Seal a flat lid on a round connection box against dust and water jets (IP55). The box belongs to a motor whose case reaches 80 °C and may be splashed with oil.

With the box's axis as datum: the sealing face is a flat ring from 50.6 mm inside diameter to a lip of 55.3 mm inside diameter. The lid stops on that lip, 1.15 mm above the sealing face. Three M3 screws pass through the lid at radius 22.5 mm, at 22.5°, 157.5° and 270°, into blind posts, 6 mm wide at the top and level with the sealing face. They lie inside the ring, so water that creeps down a screw must be stopped as well. The lid comes off for wiring and goes back on with the same seal. 3,000 a year.

Two leak paths need closing, the rim and the three screws, and one flat piece can do both. It is cut from NBR sheet with a steel-rule die; NBR stands the oil and the 80 °C.

The ring is 55 mm outside and 51 mm inside, so its 2 mm width lies wholly on the sealing face. Ears of 8 mm with 3.4 mm holes reach inward round the screws and seal on the posts, at least 1.3 mm wide round each hole. The corners where ears meet ring are rounded to 1.5 mm, against tearing when the lid is lifted.

The room is 1.15 mm high and the sheet 1.5 mm thick, a squeeze of 23 %. With sheet of 1.3 to 1.7 mm, it stays between 12 and 32 %. A soft grade, 50 Shore A, keeps the load on the lid low.

CAD program (CadQuery, mm):

```python
"""Cover gasket. 50 Shore A. The ring's whole width lies on the sealing face, and the sheet's tolerance leaves 12 to 32 % of squeeze."""

import math
import cadquery as cq

GASKET_T = 1.5
GASKET_D, GASKET_BORE, GASKET_EAR = 55, 51, 8
COVER_SCREW_R = 22.5
COVER_ANGLES = (22.5, 157.5, 270)  # the lid's three screws
M3_CLEAR = 3.4


def polar(r, angle):
    return (r * math.cos(math.radians(angle)), r * math.sin(math.radians(angle)))


def circles(d, r, angles):
    return cq.Workplane("XY").pushPoints([polar(r, a) for a in angles]).circle(d / 2).extrude(GASKET_T)


def on_bore(edge):
    c = edge.Center()
    return abs(math.hypot(c.x, c.y) - GASKET_BORE / 2) < 1e-4 and abs(c.y) > 1


gasket = (
    cq.Workplane("XY")
    .circle(GASKET_D / 2)
    .circle(GASKET_BORE / 2)
    .extrude(GASKET_T)
    .union(circles(GASKET_EAR, COVER_SCREW_R, COVER_ANGLES))
)
gasket = gasket.edges("|Z").filter(on_bore).fillet(1.5)
gasket = gasket.cut(circles(M3_CLEAR, COVER_SCREW_R, COVER_ANGLES))

result = gasket
```
